Needed: the motor pulley for the tool-roll axis of a robot wrist, 400 a year. Distances run from the motor's flange face.

- Shaft: 14 mm, with an 18 mm collar up to 4 mm and its end at 26 mm. It has a 5 × 5 × 16 mm key and an M5 thread in the end.
- Belt: HTD 5M, 9 mm wide, from 17 to 26 mm. The driven pulley has 24 teeth and must turn 1.25 times as fast as the motor.
- The motor can shift only 3 mm to tension the belt.
- A loose disc, 53 mm across and 3 mm thick, goes on the outer end after the belt, under the end screw.
- A cover's inside is 37 mm from the flange face. The screw's head is 5 mm high.
- Peak 2.8 Nm, up to 5,000 rpm, both ways.

The ratio gives 24 × 1.25 = 30 teeth, 46.6 mm across the tips. The belt's pull is small, 2.8 / 0.0239 = 117 N, so 6061-T6 serves and keeps the motor's load light. Anodising hardens the grooves against wear.

With 3 mm of motor travel, the belt cannot be lifted over two fixed flanges. The pulley therefore has one flange of its own, 53 mm across and 2 mm thick, on the motor's side. The outer end is plain, and the loose disc closes it once the belt is on.

A 26 mm hub stands on the shaft's collar and carries the 11 mm toothed face out to 16 to 27 mm, where the belt runs. The pulley ends 1 mm past the shaft, so the end screw clamps it. Disc and screw head end at 35 mm, 2 mm inside the cover.

It is turned, grooved on the mill, and broached for the key.

The part in CadQuery (millimetres):

```python
"""Large pulley."""

import math
import cadquery as cq

KEYS = {14: (5, 2.3)}  # DIN 6885 by shaft: width, depth in hub
EDGE = 0.3

SMALL_SHAFT = 14
SMALL_COLLAR = 4
BELT_PITCH = 5
PITCH_LINE = 0.57
GROOVE_WIDE, GROOVE_DEEP, GROOVE_TIP = 3.2, 2.2, 0.5  # the tips are rounded as ISO 13050 H5M asks
PULLEY_HUB, PULLEY_RIM, PULLEY_TEETH = 26, 3, (16, 27)
LARGE_PULLEY = 30

teeth = LARGE_PULLEY
start, end = PULLEY_TEETH
pulley_d = round(teeth * BELT_PITCH / math.pi - 2 * PITCH_LINE, 2)
rim_d = round(pulley_d + 2 * PULLEY_RIM)

bore_r, hub_r, rim_r, pulley_r = SMALL_SHAFT / 2, PULLEY_HUB / 2, rim_d / 2, pulley_d / 2

# (radius, z) of the half section, with the outside corners chamfered
blank = (
    cq.Workplane("XZ")
    .polyline([
        (bore_r + EDGE, SMALL_COLLAR),
        (hub_r - EDGE, SMALL_COLLAR),
        (hub_r, SMALL_COLLAR + EDGE),
        (hub_r, start - 2),
        (rim_r - EDGE, start - 2),
        (rim_r, start - 2 + EDGE),
        (rim_r, start - EDGE),
        (rim_r - EDGE, start),
        (pulley_r, start),
        (pulley_r, end - EDGE),
        (pulley_r - EDGE, end),
        (bore_r + EDGE, end),
        (bore_r, end - EDGE),
        (bore_r, SMALL_COLLAR + EDGE),
    ])
    .close()
    .revolve(360, (0, 0, 0), (0, 1, 0))
)

profile = (
    cq.Sketch()
    .circle(pulley_r)
    .parray((pulley_d + GROOVE_WIDE) / 2 - GROOVE_DEEP, 0, 360, teeth)
    .circle(GROOVE_WIDE / 2, mode="s")
    .reset()
    .vertices()
    .fillet(GROOVE_TIP)
)
toothed = cq.Workplane("XY", origin=(0, 0, start)).placeSketch(profile).extrude(end - start)
grooves = (
    cq.Workplane("XY", origin=(0, 0, start))
    .circle(rim_r)
    .extrude(end - start)
    .cut(toothed)
)

wide, deep = KEYS[SMALL_SHAFT]
hub_keyway = cq.Workplane("XY", origin=(0, 0, SMALL_COLLAR)).box(
    bore_r + deep, wide, end - SMALL_COLLAR, centered=(False, True, False)
)

pulley = blank.cut(grooves).cut(hub_keyway)

result = pulley
```
